Wanted: the piston body for a double-acting air cylinder with a 63 H8 aluminium bore. To give the right stroke it must measure 36.3 mm between its end faces.

A 12.94 mm rod stub passes through it. A flat collar 24 mm across, with a 14 mm chamfer mouth, is clamped on each end face with 18.5 kN. Round each collar lies a polyurethane bumper, 60 mm across and 3 mm thick, through which the end face stops against the cylinder's cap.

It carries these bought rings:
- two lip seals, 63 x 53 x 7 mm, one for each direction
- a split guide ring, 63 x 60 x 11.8 mm
- a split magnet ring, 59.8 x 52 x 3.8 mm, which a switch outside the barrel senses
- an O-ring, 13 x 2 mm, against leaks along the stub

Either side may see 12 bar, and 15 bar briefly. Metal must never rub on the bore, as the air carries no oil. Yearly need: 10,000.

Five rings have to fit into 36.3 mm, so the magnet goes underneath the guide ring. From each end there is a 3 mm land, a 7.5 mm lip-seal groove down to 53 mm, and a 1.65 mm land. The middle 12 mm is the guide groove at 60 mm, with the magnet's 4 mm groove cut down to 52 mm at its centre.

The body is 62 mm across. That keeps it 0.5 mm off the bore all round, while the guide ring carries side loads.

It is turned from 6061-T6 bar, with the bore and all grooves in one chucking so that the seals run true to the rod. The O-ring sits in an open counterbore, 16.1 mm across and 2.7 mm deep, which the collar closes. This squeezes it by 21% and needs no groove inside the bore. The collar then bears on a ring from 17.1 to 24 mm: 18,500/223 = 83 MPa, well below yield.

The part in CadQuery (millimetres):

```python
"""Piston."""

from math import radians, tan
import cadquery as cq

BORE = 63
STROKE = 80
TRAVEL = STROKE + 0.7  # from bumper to bumper, as the stroke may be long but never short
LENGTH = 121 + STROKE  # between the mounting faces, ISO 6431
EDGE = 0.5  # chamfer on turned edges
LEAD_ANGLE = 60  # included angle of the cone that leads the O-ring in
LEAD_SLOPE = tan(radians(LEAD_ANGLE / 2))
CAP_L = 29
SPIGOT_L = 10
BARREL_L = LENGTH - 2 * CAP_L
BUMPER_T = 3
PISTON_D, PISTON_L = 62, BARREL_L - TRAVEL - 2 * (SPIGOT_L + BUMPER_T)
LIP_GROOVE_D, LIP_GROOVE_W, PISTON_LAND = 53, 7.5, 3
BAND_GROOVE_D, BAND_W, MAGNET_GROOVE_D, MAGNET_W = 60, 12, 52, 4
STUB_D, STUB_SEAL_D, STUB_SEAL_W = 13, 16.1, 2.7  # O-ring 13 x 2


def band(inner, outer, z, width):
    """A plain ring or groove, from z up."""
    return cq.Workplane("XY", origin=(0, 0, z)).circle(outer / 2).circle(inner / 2).extrude(width)


def seat(d, z, depth):
    """A bore from z down, with a lead-in at its mouth."""
    return (
        cq.Workplane("XZ")
        .polyline([(0, z), (d / 2 + EDGE, z), (d / 2, z - EDGE / LEAD_SLOPE), (d / 2, z - depth), (0, z - depth)])
        .close()
        .revolve(360, (0, 0, 0), (0, 1, 0))
    )


part = band(STUB_D, PISTON_D, 0, PISTON_L).edges("%CIRCLE").chamfer(EDGE)
for z in (PISTON_LAND, PISTON_L - PISTON_LAND - LIP_GROOVE_W):
    part = part.cut(band(LIP_GROOVE_D, BORE, z, LIP_GROOVE_W))
for d, w in ((BAND_GROOVE_D, BAND_W), (MAGNET_GROOVE_D, MAGNET_W)):
    part = part.cut(band(d, BORE, (PISTON_L - w) / 2, w))
part = part.cut(seat(STUB_SEAL_D, PISTON_L, STUB_SEAL_W))

result = part
```
